One push button for a child's bone-shaped remote: the single key in the middle that starts the music. It is pink, to match the others.

- The remote's front wall is 1.6 mm thick; the key shows through an oval opening in it, 7.7 × 6.0 mm, and must not fall out.
- Underneath, a rubber dome with a flat top, 3.3 mm across, stands 0.85 mm below the wall's inner face. It returns the key.
- The contact closes after 0.6 mm of travel. The key must still stand above the wall then, so that a thumb feels it.
- Neighbouring keys and the panel's edge leave a space 13 mm wide and 8 mm high for everything, inside and out.
- It drops in from inside, with the front lying face down.
- Thumbs press with up to 20 N, often off centre.
- 100,000 a year.

A key that goes in from inside and can't come out needs a collar wider than its opening. So this is a small oval cap with a flange, injection moulded in pink ABS.

The cap is 7.4 × 5.7 mm. The flange adds about 0.5 mm all round, which keeps the whole key well inside the 13 × 8 mm space. It is 0.9 mm thick against the 0.85 mm above the dome, so the dome is squeezed by 0.05 mm. That is too little to keep every key from rattling: the dome's height varies by about 0.1 mm either way, and the flange by 0.05 mm. Before the mould is cut, the flange must grow to 1.0 mm; the squeeze is then 0.15 mm, and 0.45 mm of travel is left.

The top stands 2.8 mm above the flange. Through a 1.6 mm wall that shows 1.2 mm, and with the thicker flange 0.75 mm is left when the key is pressed home. The upper edge is rounded off for the thumb, and the sides taper slightly, which frees the cap from the mould.

A blind hole, 1.8 mm across, cores the middle from below and leaves 1.4 mm under the top. Without it the thick centre would sink and mark the surface.

The part in build123d (millimetres):

```python
"""Dance key."""

import math
from build123d import *

REMOTE_WALL = 1.6
TOE_KEY, DANCE_KEY, PAD_KEY = (4.2, 6), (7.4, 5.7), [(0, 3.1), (2.6, 1.8), (4.6, -0.9), (3.5, -2.9), (0, -2.8)]
KEY_PROUD = 1.2
KEY_FLANGE = (0.45, 0.9)


def slope(degrees):
    return math.tan(math.radians(degrees))


def post(at, d, z0, z1, grow=0.0):
    on, high = Plane((*at[:2], z0), x_dir=(1, 0, 0), z_dir=(0, 0, z1 - z0)), abs(z1 - z0)
    return Solid.make_cone(d / 2, d / 2 + high * slope(grow), high, on) if grow else Solid.make_cylinder(d / 2, high, on)


def widened(points, by):
    """An outline, given anticlockwise, moved outward."""
    moved = []
    for before, here, after in zip([points[-1], *points], points, [*points[1:], points[0]]):
        a, b = (Vector(here) - Vector(before)).normalized(), (Vector(after) - Vector(here)).normalized()
        moved.append(tuple(Vector(here) + Vector((a + b).Y, -(a + b).X) * (by / (1 + a.dot(b))))[:2])
    return moved


def looped(points, z=0.0):
    return Wire([Edge.make_spline([Vector(p) + Vector(0, 0, z) for p in points], periodic=True, parameters=list(range(len(points) + 1)))])


def whole(half):
    """An outline from its right half, which starts and ends on the centre line."""
    return [*half, *((-p[0], *p[1:]) for p in half[-2:0:-1])]


def key_outline(k, grown, z):
    """Keys 0 to 5 are toes, 6 and 7 pads, 8 is the dance key."""
    size = TOE_KEY if k < 6 else DANCE_KEY
    points = whole(PAD_KEY[::-1]) if k in (6, 7) else [(size[0] / 2 * math.cos(a * math.pi / 4), size[1] / 2 * math.sin(a * math.pi / 4)) for a in range(8)]
    return looped(widened(points, grown), z)


k = 8

top = REMOTE_WALL + KEY_PROUD
with BuildPart() as cap:
    add(Solid.make_loft([key_outline(k, grown, z) for grown, z in ((0, 0), (-0.05, top - 0.6), (-0.25, top - 0.2), (-0.7, top))], ruled=True))
    extrude(Face(key_outline(k, KEY_FLANGE[0], 0)), KEY_FLANGE[1], dir=(0, 0, -1))
    add(post((0, 0), 1.8, -KEY_FLANGE[1], top - 1.4), mode=Mode.SUBTRACT)

result = cap.part
```
